A linear slide's aluminium table runs on recirculating balls, and each flank needs a hard running surface for two rows.

Measured from the seat face in the table and from the mid-line between the rows:

- Balls 3.5 mm in diameter, centres 4.0 mm from the seat, 2.5 mm above and below the mid-line.
- The frame's ridge, 1.5 mm wide at its front, comes to 4.2 mm from the seat on the mid-line.
- Contact at 45°: the upper row is pressed from above, the lower row from below.
- The table is 80 mm long. Its flank allows a groove 3 mm deep.
- At both ends balls enter from plastic turns with 3.8 mm ways.
- Worst load: 543 N down on the upper row, 93 N up on the lower.
- No clearance, two shifts a day, greased.
- We have no form grinder for long profiles.
- 10,000 a year.

Rolling balls need hardened steel, and workshop air speaks for stainless 420. The bar is milled, hardened, and then ground in the tracks.

- The rail is 11.5 mm high and 3.6 mm thick. Its front edges are bevelled at 30°, so the table's lips can be rolled over them. It needs no screws, which would cut into the tracks.
- The tracks have a radius of 1.8 mm against the ball's 1.75. Their centres are shifted by about 0.04 mm so that the balls bear at 45°.
- Between the tracks the rail is cut down to 2.5 mm, which leaves 1.7 mm to the frame's ridge.
- Over the last 7 mm at each end the track eases by 0.02 mm, then opens to R2 in the final 1.5 mm. Balls take up load gradually and meet no step from the plastic turn.
- About 18 balls lie in the full track, so 543 N at 45° is some 43 N each.

The model, in CadQuery:

```python
"""Table rail, drawn lying on its back: z = 0 is the seat face, y = 0 the mid-line between the rows, and its height runs along y."""

import math
import cadquery as cq

BALL_D = 3.5
PRELOAD = 0.004  # the balls are picked from their grades so much larger than the gauged room between the tracks
ROW_V = 2.5
ROW_Y = 21.2
TRACK_R = 1.8
TRACK_SHIFT = (TRACK_R - (BALL_D - PRELOAD) / 2) * math.sin(math.radians(45))  # the balls bear at 45 degrees
MOUTH_R, MOUTH_L, CROWN, CROWN_L = 2, 1.5, 0.02, 7  # each track opens wider than the U-turn; on the table a crown eases the balls into their load
BEVEL_ANGLE = 30  # the aluminium is staked over the rails' bevels
BEVEL = math.tan(math.radians(BEVEL_ANGLE))
TABLE_RAIL_H = 11.5
TABLE_RAIL_T = 3.6
TABLE_RAIL_Y = 17.2
TABLE_RAIL_LAND = 2.4
TABLE_RAIL_WEB = 2.5
TABLE_L = 80


def both_sides(half):
    """The corners of a symmetric outline from those of its right half."""
    return half + [(-u, v) for u, v in reversed(half)]


def rail_bar(height, thickness, land, length):
    """A rail before its tracks are cut: its back on z = 0, both front edges bevelled."""
    corners = both_sides([(height / 2, 0), (height / 2, land), (height / 2 - (thickness - land) * BEVEL, thickness)])
    return cq.Workplane("YZ").polyline(corners).close().extrude(length / 2, both=True)


TABLE_TRACK = (ROW_V - TRACK_SHIFT, ROW_Y - TABLE_RAIL_Y + TRACK_SHIFT)


def track_room(length, crown):
    """The room of a ball track along x, with a lead-in at each end and a crown behind it."""
    half = [
        (length / 2, 0),
        (length / 2, MOUTH_R),
        (length / 2 - MOUTH_L, TRACK_R + crown),
        (length / 2 - CROWN_L, TRACK_R),
    ]
    return cq.Workplane("XZ").polyline(both_sides(half)).close().revolve(360, (0, 0, 0), (1, 0, 0))


rail = rail_bar(TABLE_RAIL_H, TABLE_RAIL_T, TABLE_RAIL_LAND, TABLE_L)

# room for the ridge of the body rail
ridge_room = cq.Workplane("XY", origin=(0, 0, TABLE_RAIL_WEB)).box(
    TABLE_L, 2 * TABLE_TRACK[0], TABLE_RAIL_T, centered=(True, True, False)
)
rail = rail.cut(ridge_room)

track = track_room(TABLE_L, CROWN)
for side in (-1, 1):
    rail = rail.cut(track.translate((0, side * TABLE_TRACK[0], TABLE_TRACK[1])))

result = rail
```
